Please design the straight link between the shoulder and elbow of a robot arm.

- At each end it slips over a metal spigot 107.6 across and 35 long, and is bonded there. The bond wants about 0.15 all round.
- The shoulders behind the two spigots stand 496 apart.
- Each spigot has a 5 mm cross hole on the same side, 17.5 from its shoulder, for a locking pin.
- A cover ring with a bore of 115 surrounds the first 3 mm at the lower end and must be able to slide along the whole length.
- Power and signal leads run inside.

The worst load comes when power fails and two brakes close on the moving arm: 680 N m of bending at the lower end. In normal work the bending is about 370 N m, and there stiffness matters more than strength. The arm's joints carry this weight, so keep it low. 100 a year.

The spigots want a bore of 107.9 and the ring allows just under 115 outside. Drawn aluminium tube of 114.3 x 3.2 fits both as it comes, so nothing has to be turned.

Its section modulus is 30,200 mm³. The 680 N m then make 23 MPa, and about three times that at the edge of a pin hole: 70 MPa, far below the yield of 6061-T6. In normal work 370 N m over the full length would tilt the far end by 1.5 mrad at most. The tube weighs 1.5 kg; steel of the same size would weigh 4.3.

It is sawn to 496 so that both ends meet the spigots' shoulders, which sets the arm's length. Two 5 mm holes, 17.5 from the ends and on one side, are reamed for the pins. They keep the joint from turning should the bond fail. Paint stays off the bonded bores.

The model, in CadQuery:

```python
"""Upper arm tube."""

import cadquery as cq

UPPER_ARM = 700
UPPER_TUBE = 114.3
LINK_WALL = 3.2
SPIGOT = 35
LINK_PIN = 5
ROOT_H = 42
SHOULDER_BRANCH = 90
ELBOW_BRANCH = 72
UPPER_TUBE_LONG = UPPER_ARM - SHOULDER_BRANCH - ROOT_H - ELBOW_BRANCH
d = UPPER_TUBE
length = UPPER_TUBE_LONG

tube = cq.Workplane("XY").circle(d / 2).circle(d / 2 - LINK_WALL).extrude(length)

holes = (
    cq.Workplane("YZ", origin=(-d / 2, 0, 0))
    .pushPoints([(0, z) for z in (SPIGOT / 2, length - SPIGOT / 2)])
    .circle(LINK_PIN / 2)
    .extrude(LINK_WALL + 0.2)
)

result = tube.cut(holes)
```
